A water cannon is aimed by a worm drive on each of its two axes; this is the worm, 120 a year. It meets a bronze wheel of 48 teeth, module 2, pressure angle 20°, right-hand, at 60 mm between axes. The wheel's throat radius is 50 mm.

Along the worm's axis, with the wheel at zero, 6201 bearings (12 × 32 × 10) sit from 58 to 68 mm on each side. The housing's bore is 32 mm right through, and the worm goes in from one end. A gearmotor at one end has a tang 3.95 mm thick and 9 mm wide that reaches in to 62 mm.

It turns the wheel at 10° a second. The peak is 100 Nm at the wheel, and the aim must hold with the motor off. It is greased.

Holding without power means a low lead angle. At 60 mm centres the pitch diameter is 120 − 96 = 24 mm, and one start gives atan(6.28/(π × 24)) = 4.8°, which locks itself.

The thread is 28 mm over its tips, so it passes the 32 mm bore. It is 40 mm long, since the wheel's tips lie within the thread over 2 × √(50² − 46²) = 39 mm. The shaft beside it is 17 mm, below the 19 mm root, so the chasing tool runs out free. That shaft also gives the bearings their shoulders.

The peak puts 100/0.048 = 2.1 kN along the worm. Bending stays under 60 MPa, so wear decides: 42CrMo4, with the thread hardened and polished to run on bronze. The 12 mm journals are ground. A 4 mm slot, 7 mm deep, takes the motor's tang. It is turned and the thread chased.

CAD program (CadQuery, mm):

```python
"""Worm."""

import math
import cadquery as cq

BLOCK_HALF = 70
WORM_MODULE = 2
WORM_D = 24

WORM_LEAD = math.pi * WORM_MODULE
WORM_HALF = 20
WORM_SEAT = BLOCK_HALF - 12


def make_worm():
    root, tip, slope = WORM_D / 2 - 1.25 * WORM_MODULE, WORM_D / 2 + WORM_MODULE, math.tan(math.radians(20))
    end, edge = WORM_SEAT + 10, 0.5

    # Upper half of the turned section, from the thread to the shaft end
    half = [
        (tip, WORM_HALF - edge),
        (tip - edge, WORM_HALF),
        (17 / 2, WORM_HALF),
        (17 / 2, WORM_SEAT - edge),
        (17 / 2 - edge, WORM_SEAT),
        (12 / 2, WORM_SEAT),
        (12 / 2, end - edge),
        (12 / 2 - edge, end),
        (0, end),
    ]
    section = [(r, -z) for r, z in reversed(half)] + half
    worm = cq.Workplane("XZ").polyline(section).close().revolve(360, (0, 0, 0), (0, 1, 0))

    flanks = [(r, s * (WORM_LEAD / 4 + (r - WORM_D / 2) * slope)) for r, s in ((root, -1), (tip + 0.3, -1), (tip + 0.3, 1), (root, 1))]
    helix = cq.Workplane(obj=cq.Wire.makeHelix(WORM_LEAD, WORM_LEAD, WORM_D / 2))
    groove = cq.Workplane("XZ").polyline(flanks).close().sweep(helix, isFrenet=True)
    for k in range(-4, 4):
        worm = worm.cut(groove.translate((0, 0, k * WORM_LEAD)))

    slot = cq.Workplane("XY", origin=(0, 0, end - 7)).box(20, 4, 7, centered=(True, True, False))
    return worm.cut(slot)


result = make_worm()
```
